- Holds a can capacitor upright against the side wall of an instrument case while the case is carried.
- Can: 63.5 mm diameter, 105 mm high, 400 g, in a plastic sleeve. It stands on the floor with its axis 32.75 mm from the wall.
- Fixing point: one M4 stud in the wall, 48 mm above the floor and 41.25 mm along from the can's axis. It stands 12.5 mm out of the wall.
- The next capacitor's fixing begins 55 mm along from the axis.
- The can is dropped in from above after the clamp is in place, then secured from inside the case with one nut.
- Cans vary by a few tenths of a millimetre in diameter.
- 200 a year, dry air at up to 46 °C.

A single stud has to both grip the can and hold it to the wall, so I make a band with two ears side by side on that stud. One nut draws the ears together and presses them to the wall.

The band is 1 mm DC01 steel, 24 mm wide, laser-cut flat, folded and rolled, then zinc-plated. One millimetre fills the space between can and wall and still bends easily round the can. Near the stud the band leaves the circle and runs flat along the wall, so that the ear lies against it.

The ears are 17 mm long and end 48.75 mm from the axis, clear of the neighbour. Their 4.5 mm holes lie 9.5 mm beyond the can's edge. They start 2.5 mm apart. Closing that gap shortens the band by up to 2.5 mm, or 0.8 mm in diameter, which covers the spread between cans and lets the can drop in while the nut is off.

CAD program (CadQuery, mm):

```python
"""Reservoir clamp. A band round the can, whose two ears the nut draws together against the wall.

The origin is on the can's axis at the height of the stud, 48 mm above the floor.
Z points up, the wall is on the -X side and the stud lies towards +Y.
"""

import math
import cadquery as cq

CLEAR = {3: 3.4, 4: 4.5, 5: 5.5, 6: 6.6}
RESERVOIR_D = 63.5
CLAMP_W = 24
CLAMP_T = 1
CLAMP_R = 1
CLAMP_EAR = 17
CLAMP_HOLE = 9.5
CLAMP_GAP = 2.5

r = RESERVOIR_D / 2
outer = r + CLAMP_T
top = r + CLAMP_EAR
ear = CLAMP_GAP - r
bend = ear + CLAMP_T + CLAMP_R
diag = math.sqrt(0.5)

clamp = (
    cq.Workplane("XY")
    .moveTo(-r, top)
    .lineTo(-r, 0)
    .threePointArc((r * diag, -r * diag), (0, r))
    .lineTo(bend, r)
    .tangentArcPoint((ear, outer + CLAMP_R), relative=False)
    .lineTo(ear, top)
    .lineTo(ear + CLAMP_T, top)
    .lineTo(ear + CLAMP_T, outer + CLAMP_R)
    .tangentArcPoint((bend, outer), relative=False)
    .lineTo(0, outer)
    .threePointArc((outer * diag, -outer * diag), (-outer, 0))
    .lineTo(-outer, top)
    .close()
    .extrude(CLAMP_W / 2, both=True)
)
hole = (
    cq.Workplane("YZ")
    .center(r + CLAMP_HOLE, 0)
    .circle(CLEAR[4] / 2)
    .extrude(2 * r, both=True)
)

result = clamp.cut(hole)
```
